- Job: joins a track idler's sliding bar to the two bolts that tension the track. One per track, 80 a year.
- Datum: the bar's inner face and centreline. The bar is steel, 15 mm thick and 54 mm high, and ends 45 mm ahead of the idler's axle.
- Two M10 bolts run rearward, parallel to the bar, 19 mm out from the datum face and 40 mm above and below the centreline. Turning them must move the idler through 25 mm of take-up.
- Room: the hull is 2 mm inside the datum face and the idler wheel 38 mm outside it.
- Load: 1,400 N along each bolt at rest, and about 4,100 N when the track snatches in reverse.
- Mud, water and stones.

The bolts lie above and below the bar, so the simplest link is a cross plate on the bar's end. I cut it from 12 mm S355, 32 × 108 mm, and weld it on; steel to steel needs no screws in a place that fills with mud.

The M10 threads are tapped straight through the plate. Twelve millimetres gives 1.2 diameters of thread, and turning a bolt shifts the plate along it, which is the take-up.

Each bolt pushes 13 mm beyond the bar's edge. At 4,100 N the bending stress there is 4,100 × 13 / 768 = 69 MPa, low for S355. The 32 mm width leaves 6 mm to the wheel. Corners have a 6 mm radius, and zinc plating follows welding.

The part in OpenSCAD (millimetres):

```openscad
// Slide head.

$fn = 96;
eps = 0.01;

ARM_X = 182;
TENSION_X = 201;
TENSION_Z = 40;
HEAD_Y = [-57, -45];
TENSION_D = 10;

module rect(u0, u1, v0, v1, r) {
    translate([u0, v0])
        offset(r) offset(delta = -r)
            square([u1 - u0, v1 - v0]);
}

// Extrudes a sketch in x and z from a to b along y.
module pad_y(a, b) {
    translate([0, b, 0])
        rotate([90, 0, 0])
            linear_extrude(b - a)
                children();
}

difference() {
    pad_y(HEAD_Y[0], HEAD_Y[1])
        rect(0, 32, -TENSION_Z - 14, TENSION_Z + 14, 6);

    // Tapped holes
    pad_y(HEAD_Y[0] - eps, HEAD_Y[1] + eps)
        for (z = [-TENSION_Z, TENSION_Z])
            translate([TENSION_X - ARM_X, z])
                circle(d = TENSION_D);
}
```
